Between a drive wheel's two gear stages runs a short shaft with its own pinion. Take the inner face of its roller bearing as zero, plus toward the cover.

The pinion drives an internal ring of 72 teeth, module 2, 20°, shift 0.35, on 60 mm centres at 6:1. The ring's teeth lie from −30 to −7, and the pinion's pocket is Ø36 with its floor at −26. The roller bearing is 20 × 47 × 14. Next comes a gear from 14 to 29.5, with a 19 mm bore and a 6 mm keyway. A needle bearing for a 12 mm journal fills 30 to 40, where the cover's floor is; its needles run directly on your part.

Torque is 11 N m rated, 26 peak and 66 when the tyre skids, at 662 rpm in grease. Build rate: 40,000 a year.

A 6:1 ratio on 72 teeth means 12 teeth. Uncorrected, so few would be undercut; that needs a shift of at least (17 − 12)/17 = 0.29, and the ring's 0.35 covers it and keeps the centres at 60 mm.

The pinion is one piece with the shaft, because its 20.4 mm root leaves no wall round a 20 mm journal. Its teeth run from −25 up to the bearing, so their ends form the shoulder. In a skid the tooth force is 66 / 0.012 = 5.5 kN, or 5.8 along the line of action. It acts 23 mm from the bearing's centre and bends the 20 mm journal to about 170 MPa.

I turn it from 16MnCr5 bar, hob it, case harden it and grind the seats. The hard case serves the teeth and the needles' track alike. The gear's seat is 19.035 mm for a press fit, with a keyseat as reserve. Diameters step down toward the cover, so everything goes on from that end.

CAD program (FreeCAD, mm):

```python
"""Countershaft, with Z along it toward the cover; the brief's zero, the roller bearing's inner face, is at z = 53."""

import math
import FreeCAD as App
import Part
from FreeCAD import Vector

PRESSURE_ANGLE, BACKLASH = 20, 0.08
COUNTER = (2, 12, 0.35, 29.2)
GEAR_BORE = 19
GEAR_HUB_Z = (67, 82.5)
GEAR_PRESS = 0.035  # H6/s6: the fit holds 110 N m (70 at its slackest), against 26 at the drive's peak and 66 when the tyre skids
GEAR_KEY = (6, 14)
GEAR_KEY_SEAT = 3.5
GEAR_KEY_Z = 74.2
COUNTER_Z = (28, 92.5)
INNER_BEARING, INNER_BEARING_Z = (20, 47, 14), 53  # NUP 204, open; C0 22 kN against 11.2 when the tyre skids
OUTER_BEARING = (12, 16, 10)
CLIP_Z = INNER_BEARING_Z + INNER_BEARING[2]
TIGHT = 0.012


def polar(radius, angle):
    return Vector(radius * math.cos(math.radians(angle)), radius * math.sin(math.radians(angle)), 0)


def turned(points):
    """Revolves an outline of (diameter, z) about Z."""
    outline = [Vector(d / 2, 0, z) for d, z in points]
    section = Part.Face(Part.makePolygon(outline + outline[:1]))
    return section.revolve(Vector(0, 0, 0), Vector(0, 0, 1), 360)


def repeated(edges, count, z):
    """The face inside count copies of a tooth's edges."""
    wire = Part.Wire([edge.rotated(Vector(0, 0, 0), Vector(0, 0, 1), 360 / count * k) for k in range(count) for edge in edges])
    return Part.Face(wire).translated(Vector(0, 0, z))


def flank(gear, inner_d, outer_d, thinning):
    """(radius, half angle) up the involute flank of a tooth."""
    module, teeth, shift, _ = gear
    pressure = math.radians(PRESSURE_ANGLE)
    base = module * teeth / 2 * math.cos(pressure)
    half = (math.pi / 2 + 2 * shift * math.tan(pressure) - thinning / module) / teeth + math.tan(pressure) - pressure
    first, last = (math.sqrt(max(d / 2 / base, 1) ** 2 - 1) for d in (inner_d, outer_d))
    rolls = [first + (last - first) * k / 5 for k in range(6)]
    return [(base * math.hypot(1, t), math.degrees(half - t + math.atan(t))) for t in rolls]


def root_d(gear):
    module, teeth, shift, _ = gear
    return module * (teeth - 2.5 + 2 * shift)


def teeth_outline(gear, z):
    """A spur gear with a tooth on +X and the hob's round roots."""
    module, teeth, _, tip = gear
    root, pitch = root_d(gear) / 2, 360 / teeth
    side = flank(gear, 2 * root + 0.7 * module, tip, BACKLASH)
    rising = [polar(r, -a) for r, a in side]
    falling = [polar(r, a) for r, a in side[::-1]]
    rise, fall = Part.BSplineCurve(), Part.BSplineCurve()
    rise.interpolate(rising)
    fall.interpolate(falling)
    tooth = [
        rise,
        Part.Arc(rising[-1], Vector(tip / 2, 0, 0), falling[0]),
        fall,
        Part.Arc(falling[-1], polar(root, pitch / 2), polar(side[0][0], pitch - side[0][1])),
    ]
    return repeated([curve.toShape() for curve in tooth], teeth, z)


def keyseat(key, shaft_d, depth, z):
    x, r = shaft_d / 2 - depth, key[0] / 2
    low, high = z - key[1] / 2 + r, z + key[1] / 2 - r
    seat = Part.Wire([
        Part.makeLine(Vector(x, -r, low), Vector(x, -r, high)),
        Part.Arc(Vector(x, -r, high), Vector(x, 0, high + r), Vector(x, r, high)).toShape(),
        Part.makeLine(Vector(x, r, high), Vector(x, r, low)),
        Part.Arc(Vector(x, r, low), Vector(x, 0, low - r), Vector(x, -r, low)).toShape(),
    ])
    return Part.Face(seat).extrude(Vector(key[0], 0, 0))


GEAR_SEAT_D = GEAR_BORE + GEAR_PRESS


def countershaft_steps():
    """(diameter, z) from the pinion's shoulder to the outer end."""
    journal, end, seat_end = INNER_BEARING[0] + TIGHT, OUTER_BEARING[0] - 0.01, GEAR_HUB_Z[1] - 0.2
    return [(journal, INNER_BEARING_Z), (journal, CLIP_Z - 1.2), (GEAR_SEAT_D, CLIP_Z - 0.2), (GEAR_SEAT_D, seat_end - 0.8),
            (GEAR_SEAT_D - 0.6, seat_end), (end, seat_end), (end, COUNTER_Z[1] - 0.8), (end - 1, COUNTER_Z[1])]


shaft = teeth_outline(COUNTER, COUNTER_Z[0]).extrude(Vector(0, 0, INNER_BEARING_Z - COUNTER_Z[0]))
shaft = shaft.fuse(turned([(0, INNER_BEARING_Z), *countershaft_steps(), (0, COUNTER_Z[1])])).removeSplitter()
shaft = shaft.cut(keyseat(GEAR_KEY, GEAR_BORE, GEAR_KEY_SEAT, GEAR_KEY_Z))

result = shaft
Part.show(result)
```
